- Job: the visible top of a toy quadcopter. It closes the body and carries a plug-in sensing head. Glossy white; 100,000 a year.
- Datum: seam plane and craft centre.
- Lower shell: X-shaped, with a locating lip 0.9 mm high, 0.55 mm in from the skin. Screws of 1.7 mm come up from it: four on the diagonals 68 mm out, and two per motor, 12.8 mm from its axis at 52 degrees either side of the arm.
- Motors: on a 140 mm square. Their towers have fins reaching 9.85 mm radius and 13.7 mm height; a crash pushes them sideways. The turning bells, 19 mm across, start at 16 mm.
- Propellers: 130 mm discs, no lower than 20.5 mm.
- Lamp windows: at the arm ends, 13.4 mm wide at their top, 6.4 mm high. Behind each stands a lamp board, 10 mm out from the motor's axis, its top at 6.4 mm; the shell keeps it down.
- Head: foot 29 x 36.5 mm, long from front to rear, centred 0.5 mm behind the craft's centre (rear is +y) and standing at 17 mm height, with hooks 7.4 mm (+x side) and 5.2 mm wide on its long sides. A finger must reach its plug below, 8 mm behind the craft's centre.
- Moulds open straight.

The shell has to look flawless and still hold twelve screws, so sink marks decide much of it. It is ABS, moulded in a polished cavity with 1 mm walls. A 1 mm glossy skin allows 0.6 mm at the root of a rib or boss. So the ribs behind it are 0.5 mm at the tip, also the four that hold the lamp boards, which would sink at 0.9 mm. The collars round the motors are 22 mm outside, which leaves them 1 mm thick; at 23.2 mm they would be 1.6 mm and sink too. The price is a collar that gives more in a crash.

The 3.2 mm screw bosses keep walls of 1 mm at the root, for the screws' grip. A groove 0.3 mm deep therefore runs round each root, in the inner face of the skin, and the boss is cored equally deep. The largest circle that fits into the joint is then 1.06 mm across on level skin, where a 0.6 mm rib gives 1.09 mm. On the 45-degree slopes beside the motors it is 1.24 mm against 1.18 mm, so a faint mark may remain at the eight bosses there.

The crown is highest round the head's port and falls to about 18 mm where the propeller discs begin, 34 mm out. Around each motor a collar with a 20 mm bore stands 14.5 mm high. It leaves 0.15 mm to the fins, so it supports the tower in a crash, and 1.5 mm under the bell for air.

The head's port is a pocket of 29.3 x 36.8 mm. Its slots are 8.2 and 5.6 mm wide, so the wide hook fits one side only. A 17 mm square hatch admits the finger. The sprue sits in this pocket, where the head hides it.

CAD program (build123d, mm):

```python
"""Upper shell."""

import functools
import math
from build123d import *

SEAM = 85  # seam above the floor
SPAN = 140  # between neighbouring motors
ARM = SPAN / math.sqrt(2)
ARM_ANGLES = (-135, -45, 45, 135)  # front left, front right, rear right, rear left
WALL = 1
DRAFT = 1
RIB_DRAFT = 0.5
SKIN_RIB = 0.5  # at the tip; behind a glossy face the root stays at 0.6 of the wall
LIP_HIGH, LIP_INSET, LIP_PLAY = 0.9, 0.55, 0.1
POD_R = 16.6
FRAMES = [
    (0, 22.6, 22.6, 22.8, -24.7, 0.55, 0.8),
    (22, 33, 15.4, 19.8, -23.8, 0.52, 0.68),
    (42, 46, 11.3, 16.2, -19, 0.48, 0.6),
    (57, 58, 9.5, 13, -14.3, 0.48, 0.56),
    (71, 71, 9.2, 9.8, -10, 0.48, 0.58),
    (84, 83, 12.2, 10.3, -11.5, 0.5, 0.66),
    (93, 92, 15.3, 13, -12.7, 0.5, 0.72),
    (ARM, ARM, POD_R, 14.2, -12.8, 0.52, 0.75),
]
UPPER_RIBS = ((44, 10), (57, 7), (77, 4.5))  # along the arm, free edge
COLLAR_D, COLLAR_BORE, COLLAR_TOP = 22, 20, 14.5  # as thick as the skin
WINDOW_W, WINDOW_TOP = 13.6, 6.6
POD_SCREW_R = 12.8
POD_SCREW_ANGLE = 52
ARM_SCREW = 68
PILOT_D = 1.35
SKIN_BOSS_D = 3.2  # behind a glossy face
GROOVE_W, GROOVE_DEEP = 0.6, 0.3  # in the skin, round the root of each boss
PORT_W, PORT_L, PORT_R, PORT_Y, PORT_FLOOR = 29.3, 36.8, 11.15, 0.5, 17
HEAD_LEAD_AT, PORT_HATCH, PEG_Y, PEG_TOP = (0, 8), 17, -8, 21.5
TAB_W = 7.6
HOOKS = ((0, TAB_W), (180, 5))  # bearing and width: unlike, so that the head goes in one way only
BARB_RAKE = 15
LAMP_AT = 10
LAMP_TOP = 6.4


def lean(height, angle=DRAFT):
    return abs(height) * math.tan(math.radians(angle))


def polar(r, angle):
    return r * math.cos(math.radians(angle)), r * math.sin(math.radians(angle))


def post(d, root, tip, draft=RIB_DRAFT):
    """A round boss or core pin, d across at its tip and thicker towards its root."""
    plane = Plane((0, 0, root), x_dir=(1, 0, 0), z_dir=(0, 0, tip - root))
    if not draft:
        return Solid.make_cylinder(d / 2, abs(tip - root), plane)
    return Solid.make_cone(d / 2 + lean(tip - root, draft), d / 2, abs(tip - root), plane)


def rib(x0, x1, y0, y1, root, tip, draft=RIB_DRAFT):
    """A rib or pocket, x0 to x1 by y0 to y1 at its tip and thicker towards its root."""
    ends = [Wire.make_polygon([(x0 - g, y0 - g, z), (x1 + g, y0 - g, z), (x1 + g, y1 + g, z), (x0 - g, y1 + g, z)]) for z, g in ((root, lean(tip - root, draft)), (tip, 0))]
    return Solid.make_loft(ends, ruled=True)


def arms(along=0.0):
    """A frame on each arm, x pointing outward."""
    return [Rot(0, 0, angle) * Pos(along, 0) for angle in ARM_ANGLES]


def frame_poles(side, inset):
    """Each frame as the four poles of a curve from the rim to the spine: above the seam (side 1) or below (-1), inset from the skin."""
    heights = [frame[3] if side > 0 else frame[4] for frame in FRAMES]
    curves = []
    for k, (spine, along, across, _, _, above, below) in enumerate(FRAMES):
        i, j = max(k - 1, 0), min(k + 1, len(FRAMES) - 1)
        start, out = Vector(spine, 0), Vector(along - spine, across)
        square, slope = 1, 0
        if i < k < j:
            square = out.normalized().cross(Vector(FRAMES[j][1] - FRAMES[i][1], FRAMES[j][2] - FRAMES[i][2]).normalized()).length
            slope = (heights[j] - heights[i]) / (FRAMES[j][0] - FRAMES[i][0])
        out -= out.normalized() * inset / square
        rise, full = Vector(0, 0, heights[k] - side * inset * math.hypot(1, slope)), above if side > 0 else below
        curves.append([start + out, start + out - out.normalized() * lean(rise.Z * full, 1.5) + rise * full, start + out * full + rise, start + rise])
    return curves


def patch_poles(side, inset):
    """The 4 x 4 poles of the patches that blend from frame to frame."""
    curves = frame_poles(side, inset)
    steps = [(b[1] + b[0] - a[1] - a[0]) / 2 for a, b in zip(FRAMES, FRAMES[1:])]
    rates = [[(q - p) / step for p, q in zip(a, b)] for a, b, step in zip(curves, curves[1:], steps)]
    first = [Vector(1, -1).normalized() * rate.length for rate in rates[0][:3]] + [Vector(rates[0][3].X, 0)]
    inner = [[(p * h + q * g) / (g + h) for p, q in zip(a, b)] for a, b, g, h in zip(rates, rates[1:], steps, steps[1:])]
    ways = [first, *inner, [Vector(rate.X, 0) for rate in rates[-1]]]
    return [[a, [p + w * step / 3 for p, w in zip(a, u)], [p - w * step / 3 for p, w in zip(b, v)], b] for a, b, u, v, step in zip(curves, curves[1:], ways, ways[1:], steps)]


def on_arm(point, angle, hand=1):
    return Vector(point.X, hand * point.Y, point.Z).rotate(Axis.Z, angle)


@functools.cache
def seam_outline(inset=0.0):
    """The X in plan."""
    edges = [Edge.make_bezier(*[on_arm(row[0], angle, hand) for row in patch]) for patch in patch_poles(1, inset) for angle in ARM_ANGLES for hand in (1, -1)]
    r = POD_R - inset
    edges += [Edge.make_three_point_arc(*[on_arm(p, angle) for p in (Vector(ARM, -r), Vector(ARM + r, 0), Vector(ARM, r))]) for angle in ARM_ANGLES]
    return Face(Wire.combine(edges)[0])


@functools.cache
def skin(side, inset=0.0, past=0.0):
    """Half of the X body as one solid; it runs straight on past the seam by past."""
    faces = [Face.make_bezier_surface([[on_arm(p, angle, hand) for p in row] for row in patch]) for patch in patch_poles(side, inset) for angle in ARM_ANGLES for hand in (1, -1)]
    for angle in ARM_ANGLES:
        pod = Edge.make_bezier(*[on_arm(p, angle, -1) for p in frame_poles(side, inset)[-1]])
        faces.append(Face.revolve(pod, 180, Axis((*polar(ARM, angle), 0), (0, 0, 1))))
    if past:
        faces += [Face.extrude(edge, (0, 0, -side * past)) for edge in seam_outline(inset).edges()]
    return Solid(Shell([*faces, Pos(0, 0, -side * past) * seam_outline(inset)])).fix()


def pod_screws():
    return [pod * Rot(0, 0, hand * POD_SCREW_ANGLE) * Pos(POD_SCREW_R, 0) for pod in arms(ARM) for hand in (1, -1)]


def shell_screws():
    return pod_screws() + arms(ARM_SCREW)


def port_outline(grow, z):
    with BuildSketch(Plane.XY.offset(z)) as outline:
        with Locations((0, PORT_Y)):
            RectangleRounded(PORT_W + 2 * grow, PORT_L + 2 * grow, PORT_R + grow)
    return outline.sketch


def window_notch():
    return rib(11, 20, -WINDOW_W / 2, WINDOW_W / 2, -2, WINDOW_TOP, 3)


def collar_bore():
    return post(COLLAR_BORE, 6, COLLAR_TOP + 1)


def boss_grooves():
    """Thin the skin round and under the root of each boss, against sink marks."""
    grooves = []
    for place in shell_screws():
        with BuildPart() as groove:
            add(place * post(SKIN_BOSS_D + 2 * GROOVE_W, 2, 12))
            add(skin(1, WALL - GROOVE_DEEP), mode=Mode.INTERSECT)
        grooves.append(groove.part)
    return grooves


@functools.cache
def make_upper_shell():
    with BuildPart() as fittings:
        extrude(port_outline(WALL, PORT_FLOOR - WALL), amount=8, taper=-DRAFT)
        with Locations(*pod_screws()):
            add(rib(0, 5, -SKIN_RIB / 2, SKIN_RIB / 2, 9, LIP_HIGH + 0.4))  # ties the boss to the wall
        with Locations(*shell_screws()):  # each boss is cored as deep as its groove
            add(post(SKIN_BOSS_D, 11, 0))
            add(post(PILOT_D - 0.1, -1, 12), mode=Mode.SUBTRACT)
        with Locations(*arms()):
            for along, edge in UPPER_RIBS:
                add(rib(along - SKIN_RIB / 2, along + SKIN_RIB / 2, -12, 12, edge + 8, edge))
        with Locations(*arms(ARM)):
            add(rib(LAMP_AT, LAMP_AT + 1.5, -SKIN_RIB / 2, SKIN_RIB / 2, 12, LAMP_TOP + 0.3))  # keeps the lamp board down
    with BuildPart() as hook_slot:  # its outer edge is raked like the barb
        with BuildSketch(Plane.XZ):
            edge, under = PORT_W / 2 - 0.05, PORT_FLOOR - WALL
            Polygon((edge - 2.7, under - 1), (edge + 1.2, under - 1), (edge + 1.2, under + lean(1.2, BARB_RAKE)), (edge, under), (edge, PORT_FLOOR + 1), (edge - 2.7, PORT_FLOOR + 1), align=None)
        extrude(amount=TAB_W, both=True)
    with BuildPart() as room:
        add(skin(1, WALL))
        extrude(Pos(0, 0, -1) * seam_outline(LIP_INSET - LIP_PLAY), amount=1 + LIP_HIGH + LIP_PLAY, dir=(0, 0, 1))
        add(boss_grooves())
        add(fittings.part, mode=Mode.SUBTRACT)
    with BuildPart() as shell:
        add(skin(1))
        with Locations(*arms(ARM)):
            add(post(COLLAR_D, 7, COLLAR_TOP, DRAFT))
        add(room.part, mode=Mode.SUBTRACT)
        with Locations(*arms(ARM)):
            add([collar_bore(), window_notch()], mode=Mode.SUBTRACT)
        # Port for the head: a pocket with slots for its two hooks, and a hatch through which a finger seats its plug
        extrude(port_outline(0, PORT_FLOOR), amount=8, taper=-DRAFT, mode=Mode.SUBTRACT)
        for bearing, width in HOOKS:
            add(Pos(0, PORT_Y) * Rot(0, 0, bearing) * (hook_slot.part & rib(0, PORT_W, -width / 2 - 0.3, width / 2 + 0.3, 0, SEAM, 0)), mode=Mode.SUBTRACT)
        with BuildSketch(Plane.XY.offset(PORT_FLOOR)):
            with Locations(HEAD_LEAD_AT):
                RectangleRounded(PORT_HATCH, PORT_HATCH, 5)
        extrude(amount=2, both=True, mode=Mode.SUBTRACT)
        add(Pos(0, PEG_Y) * post(2.6, PORT_FLOOR - 0.5, PEG_TOP, 2))  # sprue stub
    return shell.part


result = make_upper_shell()
```
